- Carries a router's spindle clamp up and down over 82 mm. Datums: the ball screw's axis and the slide's mid-height.
- Guides: 13 mm shafts 34 mm left and right of the screw; bushes 23 x 61 mm, circlip grooves 43.4 mm apart inside.
- Nut: body 28 x 32 mm, flange below, 40 wide, 48 deep, 10 thick, M5 on a 38 mm circle; grease nipple forward.
- Clamp: 56 mm high, meets the slide 31 mm ahead of the axis; upright central groove 30 x 2.5 mm; four M6 screws, 52 mm apart across and 30 upright; a pocket at its foot leaves the nipple room to 38 mm ahead of the axis.
- At the top of travel a fixed 40 mm bearing cup comes down to 20 mm above mid-height.
- A 3 mm switch pin points rearward, 23 mm left, at mid-height.
- Free: 48.5 mm to each side, 33 above and below; behind, 21 mm within 18 of centre, 15.5 beyond.
- Loads: 100 N any way, 135 mm below and 74 ahead; thrust 450 N.
- 800 a year.

Shafts, screw and spindle must stay parallel with no fitting work. One milled 6061 block therefore holds both bushes and the nut, all bored in one set-up.

It is 56 mm high, as the clamp is. A pocket 14 mm deep underneath takes the nut's flange and runs out at the front for the nipple. A 9 mm recess on top takes the bearing cup, with 1 mm to spare. Between the two, 33 mm is left for the 32 mm nut body.

The bushes' circlips sit only 43.4 mm apart, so the block is stepped down by 6.3 mm at both ends round them. Beside the pocket, the front wall keeps its full height for the clamp and its four M6 threads.

The rear face lies 14 mm behind the axis, clear of the switches. The nut's bore reaches exactly that far, so a rib 36 mm wide adds 5 mm of wall behind it.

A key 29.9 mm wide and 2 mm high enters the clamp's groove and squares the spindle, if the clamp is pushed against one flank while its screws are tightened. Left loose, the 0.1 mm of play over the key's 42 mm of length lets the spindle lean sideways by 0.3 mm at the cutter, 135 mm below.

The model, in FreeCAD:

```python
"""Z slide."""

import math

import FreeCAD as App
import Part
from FreeCAD import Vector

REAR = Vector(0, 1, 0)
FRONT = Vector(0, -1, 0)
UP = Vector(0, 0, 1)
DOWN = Vector(0, 0, -1)
CARRIAGE_D = 58
Z_SCREW_Y = 449
Z_SHAFT_X = 34
Z_BUSH_D = 23
Z_BUSH_SPAN = 46
Z_BUSH_GROOVE = 1.3
SLIDE_W, SLIDE_H, SLIDE_FRONT = 95, 56, 418
SLIDE_REAR, SLIDE_RIB_W, SLIDE_RIB_H = 463, 36, 5
SLIDE_POCKET_W, SLIDE_POCKET_REACH, SLIDE_POCKET_R, SLIDE_POCKET_H, SLIDE_RECESS_H = 41.5, 38, 6.5, 14, 9  # the Z nut is greased from below
KEY_W = 30
KEY_H = 2
KEY_PLAY = 0.1
Z_DOG_X = -23
CLAMP_SCREW_PITCH = (52, 30)
NUT_D = 28
NUT_CIRCLE = 38
DOG_D = 3
DOG_SEAT = 5
SLIDE_SEAT_H = Z_BUSH_SPAN - 2 * Z_BUSH_GROOVE
PITCH = {2: 0.4, 3: 0.5, 4: 0.7, 5: 0.8, 6: 1, 8: 1.25}
CORE = {2: 1.6, 3: 2.5, 4: 3.3, 5: 4.2, 6: 5, 8: 6.8}
SIDES = (-1, 1)


def grid(a, b):
    return [(i * a / 2, j * b / 2) for i in SIDES for j in SIDES]


def around(center, circle, start=45):
    """Four places on a bolt circle."""
    angles = [math.radians(start + 90 * k) for k in range(4)]
    return [center + Vector(math.cos(a), math.sin(a), 0) * (circle / 2) for a in angles]


def block(w, d, h, y, z):
    """A box centred on x = 0, with its front at y and its underside at z."""
    return Part.makeBox(w, d, h, Vector(-w / 2, y, z))


def pocket(h, y, z):
    """A block with rounded upright edges, for the flange pocket and the recess."""
    box = block(SLIDE_POCKET_W, 2 * SLIDE_POCKET_REACH, h, y, z)
    return box.makeFillet(SLIDE_POCKET_R, [e for e in box.Edges if e.BoundBox.ZLength > h / 2])


def bore(shape, d, depth, places, way):
    """Bores from places on a face that looks that way."""
    return shape.cut([Part.makeCylinder(d / 2, depth, p, way * -1) for p in places])


def seat(shape, d, depth, places, way, lead=0.5):
    """A bore with a lead-in."""
    shape = bore(shape, d, depth, places, way)
    return shape.cut([Part.makeCone(d / 2 + lead, d / 2, lead, p, way * -1) for p in places])


def drilled(shape, d, depth, places, way):
    """A blind hole that ends in the drill's point."""
    shape = bore(shape, d, depth, places, way)
    return shape.cut([Part.makeCone(d / 2, 0, 0.3 * d, p - way * depth, way * -1) for p in places])


def tapped(shape, m, depth, places, way):
    shape = drilled(shape, CORE[m], depth + 2 * PITCH[m], places, way)
    return bore(shape, m, depth, places, way)


front, rear = SLIDE_FRONT - Z_SCREW_Y, SLIDE_REAR - Z_SCREW_Y
slide = block(SLIDE_W, rear - front, SLIDE_H, front, -SLIDE_H / 2)
slide = slide.multiFuse([
    block(SLIDE_RIB_W, rear - front + SLIDE_RIB_H, SLIDE_H, front, -SLIDE_H / 2),
    block(KEY_W - KEY_PLAY, 2 * KEY_H, SLIDE_H, front - KEY_H, -SLIDE_H / 2),
]).removeSplitter()

# for the ball nut's flange and its nipple
slide = slide.cut(pocket(SLIDE_POCKET_H, -SLIDE_POCKET_REACH, -SLIDE_H / 2))
# takes the bearing cup at the top of the stroke
slide = slide.cut(pocket(SLIDE_RECESS_H, -SLIDE_POCKET_W / 2, SLIDE_H / 2 - SLIDE_RECESS_H))

nut = Vector(0, 0, SLIDE_POCKET_H - SLIDE_H / 2)
slide = seat(slide, NUT_D, SLIDE_H, [nut], DOWN)  # DIN 69051 nut 16, H7
slide = tapped(slide, 5, 11.5, around(nut, NUT_CIRCLE), DOWN)

step_h = SLIDE_H - SLIDE_SEAT_H
for s in SIDES:  # the bushes' circlips bear on these steps
    slide = slide.cut(block(SLIDE_W, CARRIAGE_D, step_h, -SLIDE_POCKET_W / 2, s * SLIDE_H / 2 - step_h / 2))
slide = seat(slide, Z_BUSH_D, SLIDE_H, [Vector(side * Z_SHAFT_X, 0, SLIDE_SEAT_H / 2) for side in SIDES], UP)  # LM13, H7

clamp_screws = [Vector(x, front, z) for x, z in grid(*CLAMP_SCREW_PITCH)]
slide = tapped(slide, 6, 12, clamp_screws, FRONT)
slide = drilled(slide, DOG_D, DOG_SEAT + 0.5, [Vector(Z_DOG_X, rear, 0)], REAR)

result = slide.removeSplitter()
Part.show(result)
```
